- Floor pan and plinth of a commercial dishwasher; everything stands on it. 1,500 a year.
- Datum: x from the middle, y from the machine's front, z from the pan's underside.
- Panel skirts lie against it at y 16 and x ±308, up to z 55; the rear column's lips at y 748.8.
- Panel screws, M6, at z 33: front x ±250; sides y 76.5 and 608.5.
- Legs, 50 mm, below: (±250, 55) and (±277, 717). The full machine weighs 160 kg; on a bad floor two legs may carry it.
- Leg plates, 3 mm thick, 90 mm in x and 72 mm in y, are welded onto the floor over the front legs, with their middles at (±257, 58).
- Rear services at z 30: G 3/4 inlet x 100, M32 gland x −150, grommet for a 20 mm hole x −80.
- Through the floor: 40 mm drain pipe (−70, 185); access to a cock (190, 185) and a drain bolt (100, 300); M8 pump bolts at x 80 and 200, y 440 and 540.
- M6 fixings: (190, 157), (190, 213), (−251, 248), (−251, 352), (191, 248), (191, 352), (−90, 120), (210, 120), (−190, 85).
- Wet floors and detergent.

The pan must join legs, panels and column, and carry 160 kg on a poor floor. I fold it from one piece of 2 mm stainless 304, cut by laser, with a wall on all four sides.

The walls are 55 mm high and act as beams between the legs. Half the machine, 800 N, at the middle of one 662 mm span gives 800 × 662 / 4 = 132 N m. On a wall's 2 × 55² / 6 = 1,008 mm³ that is 131 MPa, without help from the floor. But the floor must pass the load from the walls to the legs, and the front legs end 31 mm short of the side walls. There 800 N × 31 mm = 24.8 N m, over the leg plate's 72 mm width, would put 517 MPa in the 2 mm floor alone, far past the 210 MPa or so at which 304 yields. With the 3 mm leg plate sharing the bending it is 177 MPa, so the pan must not be used without these plates. The height also leaves 9 mm of metal over the 32.2 mm gland hole.

The walls stop short of each other at the corners, so the blank folds freely and the corners are then welded. Walls that ended with their bends would leave their edges 2.8 mm apart, too wide for a sound weld in 2 mm sheet. So each wall runs 1.9 mm further at both ends, above the bends, and the edges all but meet, with a gap of 0.14 mm. Bends have a 2 mm inside radius.

Panel screws get 8 mm holes for weld nuts, and the M6 fixings 6.2 mm holes for screws welded in from below. Two 34 mm holes let the cock's handle hang through and a socket spanner reach the drain bolt, and let leaked water out.

CAD program (FreeCAD, mm):

```python
"""Base."""

import math

import FreeCAD as App
import Part
from FreeCAD import Vector

SHEET = 1.2
FRAME = 2
NUT_HOLE = 8
SHANK_HOLE = 6.2
HALF = 315
REAR_Y = 750
BASE_X, BASE_Y, BASE_Z, PLINTH = 308, 16, 130, 55
WALL_RUN = 1.9  # each wall runs on past the ends of its bend, so that the edges all but meet for the weld
SIDE_Y = 342.5
SIDE_SCREW = 266
FRONT_SCREW = 250
SCREW_Z = 163
DRAIN_AT = (-70, 185)
DRAIN_D = 38
SUCTION_AT = (-135, 490)
PUMP_BOLTS = [(x, s * 50) for x in (80, 200) for s in (1, -1)]
COCK_X = 190
COCK_EAR = 28
ACCESS_HOLE = 34
BOOSTER_X = -30
BOOSTER_Y = 300
SADDLE_X = 185
SADDLE_STUD = (-36, 52)
BOOSTER_DRAIN = 100
VALVE_X = 100
SERVICE_Z = 160
TRAY_X = 60
TRAY_Y = 140
TRAY_DEPTH = 40
TRAY_STUD = 150
GLAND_X, GROMMET_X, GROMMET_HOLE, EARTH_AT = -150, -80, 20, (-190, 85)
FLOOR_STUDS = [*[((COCK_X, DRAIN_AT[1] + s * COCK_EAR), 4) for s in (1, -1)],
               *[((BOOSTER_X - s * (SADDLE_X - SADDLE_STUD[0]), BOOSTER_Y + s * k * SADDLE_STUD[1]), FRAME) for s in (1, -1) for k in (1, -1)],
               *[((TRAY_X + s * TRAY_STUD, TRAY_Y - TRAY_DEPTH / 2), SHEET) for s in (1, -1)], (EARTH_AT, 2)]
BOTH = (1, -1)
X, Y, Z = Vector(1, 0, 0), Vector(0, 1, 0), Vector(0, 0, 1)


def channel(t, half, tip, half_length):
    """A channel along Y, by its outside sizes."""
    def line(x1, z1, x2, z2):
        return Part.LineSegment(Vector(x1, -half_length, z1), Vector(x2, -half_length, z2)).toShape()

    def bend(s, r):
        x, k = s * (half - 2 * t), r * math.sqrt(0.5)
        return Part.Arc(
            Vector(x + s * r, -half_length, 2 * t),
            Vector(x + s * k, -half_length, 2 * t - k),
            Vector(x, -half_length, 2 * t - r),
        ).toShape()

    section = Part.Wire([
        line(-half, tip, -half, 2 * t),
        bend(-1, 2 * t),
        line(-half + 2 * t, 0, half - 2 * t, 0),
        bend(1, 2 * t),
        line(half, 2 * t, half, tip),
        line(half, tip, half - t, tip),
        line(half - t, tip, half - t, 2 * t),
        bend(1, t),
        line(half - 2 * t, t, -half + 2 * t, t),
        bend(-1, t),
        line(-half + t, 2 * t, -half + t, tip),
        line(-half + t, tip, -half, tip),
    ])
    return Part.Face(section).extrude(Y * (2 * half_length))


def holes(axis, d, points, depth=10):
    """Cutters for holes, to a depth on each side of the points."""
    return [Part.makeCylinder(d / 2, 2 * depth, Vector(*point) - axis * depth, axis) for point in points]


rear, z = REAR_Y - SHEET, SCREW_Z - BASE_Z
middle, half_depth = (rear + BASE_Y) / 2, (rear - BASE_Y) / 2
service_z = SERVICE_Z - BASE_Z

# where the bends end and the walls are flat
wall_z, wall_height = 2 * FRAME, PLINTH - 2 * FRAME
wall_x = BASE_X - 2 * FRAME + WALL_RUN
wall_y = half_depth - 2 * FRAME + WALL_RUN

across = channel(FRAME, BASE_X, PLINTH, half_depth - 2 * FRAME)
along = channel(FRAME, half_depth, PLINTH, BASE_X - 2 * FRAME)
along.rotate(Vector(0, 0, 0), Z, 90)
across.translate(Vector(0, middle, 0))
along.translate(Vector(0, middle, 0))

# front and rear walls, run on to the corners
walls = [Part.makeBox(2 * wall_x, FRAME, wall_height, Vector(-wall_x, y, wall_z)) for y in (BASE_Y, rear - FRAME)]
# side walls, run on to the corners
walls += [Part.makeBox(FRAME, 2 * wall_y, wall_height, Vector(x, middle - wall_y, wall_z)) for x in (-BASE_X, BASE_X - FRAME)]

base = across.multiFuse([along, *walls]).removeSplitter()
base = base.cut([
    *holes(Y, NUT_HOLE, [(s * FRONT_SCREW, BASE_Y, z) for s in BOTH]),
    *holes(X, NUT_HOLE, [(0, SIDE_Y + s * SIDE_SCREW, z) for s in BOTH], HALF),
    *holes(Y, 27, [(VALVE_X, rear, service_z)]),  # water inlet
    *holes(Y, 32.2, [(GLAND_X, rear, service_z)]),  # M32 cable gland
    *holes(Y, GROMMET_HOLE, [(GROMMET_X, rear, service_z)]),  # tubes from the chemicals
    *holes(Z, DRAIN_D + 2.2, [DRAIN_AT]),
    *holes(Z, ACCESS_HOLE, [(COCK_X, DRAIN_AT[1]), (BOOSTER_DRAIN, BOOSTER_Y)]),  # they drain the floor too
    *holes(Z, 9, [(x, SUCTION_AT[1] + y) for x, y in PUMP_BOLTS]),
    *holes(Z, SHANK_HOLE, [point for point, grip in FLOOR_STUDS]),
])

result = base
Part.show(result)
```
